We need a clear cover for a downward lamp with two LEDs, flown in rain and knocked about in a case. Quantity is 800 a year.

Datum: the middle of its seating face, which presses up on a soft gasket; z is up. The LEDs are at x = ±18, each a 19 mm square board with a light face 14.5 mm across. Their screw heads come 1.4 mm below the seating face, within 12.7 mm of each LED's centre. Between the LEDs sits a heat guard, 14 x 7 mm at y = −4, which comes 2 mm below the face. Wires cross there too, out to y = ±10.

An 82 x 41 frame holds the cover by its edge. The frame's 2 mm screws, at (±38, ±14.5) and (0, ±17.8), must miss it. The metal behind reaches 85 °C.

Knocks and 85 °C point to polycarbonate. At 800 a year a mould pays, and it gives a clear surface straight from the tool.

One piece covers both LEDs, so there is a single seal. Two domes, 34 mm across and 12 high with 2 mm walls, stand over the LEDs. Inside they are 30 mm wide, which clears the boards' corners and the screw heads.

A trough 26 mm wide joins the domes and makes room for the guard and wires. It is 3.6 mm deep inside, so the guard keeps 1.6 mm. Its sides have 15° of draft, and the domes flare toward the seating face, so the part leaves the core freely.

Round everything runs a flat rim, 1.6 mm wide and 1.4 thick, for the frame to hold. It has no holes: a screw clamped on polycarbonate invites cracks. The rim passes the middle screws by about 2 mm.

At sharp inward corners knocked polycarbonate starts to crack. So all have a radius of 0.5 mm: those inside the trough, those outside where it meets the domes, the four in the rim's outline, and those where the walls meet the rim outside. The trough's outer edges are rounded alike, so that the radius against the domes runs on over them. The frame's opening clears the walls by only 0.2 mm, and a square edge there would ride on the last of these radii. The frame's designer is asked for a 0.5 mm chamfer on that edge, which leaves 0.9 mm of flat to hold the rim.

The model, in CadQuery:

```python
"""Lamp lens. z = 0 is the face on the gasket."""

import math

import cadquery as cq

DOME_X, DOME_R, DOME_H, DOME_WALL = 18, 17, 12, 2
LENS_T = 1.4
LENS_RIM = 1.6
BRIDGE_W, BRIDGE_H, BRIDGE_DRAFT = 26, 3.6, 15  # joins the domes, and makes room for the heat guard and the wires
CORNER_R = 0.5  # in every inward corner, where knocked polycarbonate would start to crack


def lens_outline(more):
    """Both domes and the bridge between them, seen from below and grown by so much."""
    outline = cq.Workplane("XY").rect(2 * DOME_X, BRIDGE_W + 2 * more).extrude(-LENS_T)
    for x in (-DOME_X, DOME_X):
        outline = outline.union(cq.Workplane("XY", origin=(x, 0, 0)).circle(DOME_R + more).extrude(-LENS_T))
    return outline.edges("|Z").filter(lambda e: abs(e.Center().x) < DOME_X).fillet(CORNER_R)


def dome(r, top, high):
    """A full, flat-crowned dome that hangs from z = top."""
    return (
        cq.Workplane("XZ")
        .moveTo(r, top)
        .spline(
            [(0.9 * r, top - 0.58 * high), (0.56 * r, top - 0.91 * high), (0, top - high)],
            tangents=[(-0.05, -1), (-1, 0)],
            includeCurrent=True,
        )
        .lineTo(0, top)
        .close()
        .revolve(360, (0, 0, 0), (0, 1, 0))
    )


def bridge(wide, top, high):
    """A drafted trough from dome to dome that hangs from z = top."""
    low = wide / 2 - high * math.tan(math.radians(BRIDGE_DRAFT))
    return (
        cq.Workplane("YZ")
        .polyline([(-wide / 2, top), (-low, top - high), (low, top - high), (wide / 2, top)])
        .close()
        .extrude(DOME_X, both=True)
        .faces("<Z")
        .edges("|X")
        .fillet(CORNER_R)
    )


def lens_hollow():
    cup, trough = dome(DOME_R - DOME_WALL, 0, LENS_T + DOME_H - DOME_WALL), bridge(BRIDGE_W - 2 * LENS_T, 0, BRIDGE_H)
    return trough.union(cup.translate((-DOME_X, 0, 0))).union(cup.translate((DOME_X, 0, 0)))


cup, trough, hollow = dome(DOME_R, -LENS_T, DOME_H), bridge(BRIDGE_W, -LENS_T, BRIDGE_H), lens_hollow()
lens = (
    lens_outline(LENS_RIM)
    .union(trough)
    .union(cup.translate((-DOME_X, 0, 0)))
    .union(cup.translate((DOME_X, 0, 0)))
)
foot = lens.faces("|Z").faces(">Z[-2]").val().innerWires()[0].Edges()  # where the walls meet the rim
creases = (
    lens.edges("not %LINE")
    .filter(lambda e: -LENS_T - BRIDGE_H - 0.1 < e.Center().z < -LENS_T - 0.1)
    .vals()
)  # where the trough meets the domes
lens = lens.newObject(foot + creases).fillet(CORNER_R).cut(hollow)

result = lens
```
